Closing the top of a lift tower on a laboratory bench robot is this part's job; 400 are needed a year. It sits on a casing rim of 93 x 67 mm outside and 85 x 59 mm inside, interrupted at the front by a 44 mm opening. Measured down from the rim and back from the casing's front, a metal strip in that opening ends 0.6 mm down and has its rear face 3.5 mm back. The tower's frame, 72 mm wide and 8 to 58 mm back, rises to 4.5 mm below the rim, and two screw heads of 5.5 mm diameter, 17.5 mm each side of the middle and 12 mm back, rise to 1.5 mm below it. The unit's height limit lies 6.5 mm above the rim. The top gets splashed and is wiped with soap or 70% alcohol.

The cap must locate itself on the rim, miss the frame just below it and shed liquid. It is cast in polyurethane, which needs only a low-pressure tool at 400 a year, then painted and bonded on.

A spigot 5 mm deep and 84.2 x 58.2 mm enters the casing with 0.4 mm all round for adhesive. At the front it passes 0.9 mm behind the metal strip. A solid spigot would land on the frame and the two screw heads, so it is hollowed to a 2.6 mm wall. The hollow runs up to 4 mm below the outer top, which leaves 4 mm above the screw heads.

Outside, the cap follows the casing at 93 x 67 mm and is only 6.5 mm high. Its top edge is rounded by 2 mm, so it has no sharp edge to wipe round. The sides and the hollow have 1° of draft, and a 0.5 mm chamfer marks the joint.

The part in OpenSCAD (millimetres):

```openscad
// Tower cap. The casing's rim lies at z = 373.5 and its front at y = 184.

$fn = 96;

WALL = 4;
CORNER = 6;
EDGE = 2;
CAP_Z = 373.5;
TOP_Z = 380;
FRONT_Y = 184;
TOWER_Y = 251;
TOWER_W = 93;
BEVEL = 0.5;
TAPER = 1;
SPIGOT = 5;
eps = 0.01;

function corner_radius(inset) = max(CORNER - inset, 1);

// Hull of a round post standing at each corner of the inset tower outline
module tower_section(inset) {
    middle = inset + corner_radius(inset);
    hull()
        for (x = [middle - TOWER_W / 2, TOWER_W / 2 - middle],
             y = [FRONT_Y + middle, TOWER_Y - middle])
            translate([x, y, 0]) children();
}

// Corner post of the cap: bevelled foot, tapered wall, rounded top edge
module cap_corner() {
    steps = 24;
    edge_z = TOP_Z - EDGE;
    edge_r = CORNER - (edge_z - CAP_Z) * tan(TAPER) - EDGE / cos(TAPER);
    rotate_extrude()
        polygon(concat(
            [[0, CAP_Z],
             [CORNER - BEVEL, CAP_Z],
             [CORNER - BEVEL * sin(TAPER), CAP_Z + BEVEL * cos(TAPER)]],
            [for (i = [0 : steps])
                let (a = TAPER + (90 - TAPER) * i / steps)
                [edge_r + EDGE * cos(a), edge_z + EDGE * sin(a)]],
            [[0, TOP_Z]]
        ));
}

module spigot() {
    inset = WALL + 0.4;
    r = corner_radius(inset);
    tower_section(inset)
        translate([0, 0, CAP_Z - SPIGOT])
            cylinder(h = SPIGOT + eps,
                     r1 = r - SPIGOT * tan(TAPER),
                     r2 = r + eps * tan(TAPER));
}

module cavity() {
    inset = WALL + 3;
    r = corner_radius(inset);
    bottom = CAP_Z - SPIGOT;
    height = TOP_Z - WALL - bottom;
    tower_section(inset)
        translate([0, 0, bottom - eps])
            cylinder(h = height + eps,
                     r1 = r + eps * tan(TAPER),
                     r2 = r - height * tan(TAPER));
}

difference() {
    union() {
        tower_section(0) cap_corner();
        spigot();
    }
    cavity();
}
```
